Inside a positioner's boom, the rear end of a tilting actuator pushes against a cross wall. Design that wall.

Datum is the boom's pivot; x along the boom, y across, z up, in mm.

- The boom is a channel, open below: inner walls at y ±189, underside of its back at z 22, inside bend radius 8. Its walls reach down to about z -181.
- Two lugs, 10 thick, at y 102 to 112 and 160 to 170, stand on the wall's front face at x 90. Their pin is at x 121, z -158.
- The actuator pushes rearward with a rated 20 kN.
- A bundle of cables, 29 across, runs lengthwise at y -151, z -128, and must pass freely.
- The boom's lifting actuator, at y ±26, swings under the middle of the wall. With the boom fully raised its top comes up to about z -121 there. It must pass freely, and so must a single lead, 8 across, at y -73, z -130.
- Everything is welded and painted together. 40 a year.

The thrust comes in low and on one side, while the cables pass low on the other, so the lower edge is stepped. On the lug side the plate goes down to z -176, below the pin's height, and leaves 5 mm of boom wall for the weld. On the cable side it stops at z -100, about 13 mm above the bundle. It keeps that height past the middle, where it clears the lifting actuator by about 21 mm with the boom fully raised. Radii of 30 and 20 mm ease the step.

It spans the full 378 mm between the walls and reaches the back, so the thrust spreads into all three. The upper corners are cut off by 10 mm to clear the bends. I cut it by laser from 15 mm S355; no face needs machining.

The model, in FreeCAD:

```python
"""Bulkhead, drawn lying flat: its x and y are the boom's y and z, and its z = 0 is the rear face, at the boom's x 75."""

import FreeCAD as App
import Part
from FreeCAD import Vector

BOOM_HALF, BOOM_T, BOOM_R = 195, 6, 8
BOOM_IN = BOOM_HALF - BOOM_T
BACK_Z = 28
BULKHEAD_Z = (-100, -176)
BULKHEAD_T = 15
FORK_GAP = 48
TILT_Y = 136
COVER_FAR = TILT_Y - FORK_GAP / 2


def flat_piece(corners, thick):
    """A plate on z = 0."""
    points = [Vector(c[0], c[1], 0) for c in corners]
    plate = Part.Face(Part.makePolygon(points + points[:1])).extrude(Vector(0, 0, thick))
    for x, y, radius in (c for c in corners if len(c) > 2):
        middle = Vector(x, y, thick / 2)
        edges = [e for e in plate.Edges if e.CenterOfMass.distanceToPoint(middle) < 0.001]
        plate = plate.makeFillet(radius, edges)
    return plate


UNDER_BACK = BACK_Z - BOOM_T


def cross_plate(lower_edge, thick):
    """A plate across the boom, cut back where the channel is bent."""
    corner = BOOM_R + 2
    far = [(BOOM_IN, UNDER_BACK - corner), (BOOM_IN - corner, UNDER_BACK)]
    return flat_piece([*lower_edge, *far, *[(-y, z) for y, z in far[::-1]]], thick)


shallow, deep = BULKHEAD_Z

result = cross_plate([(-BOOM_IN, shallow), (45, shallow, 30), (COVER_FAR - 25, deep, 20), (BOOM_IN, deep)], BULKHEAD_T)
Part.show(result)
```
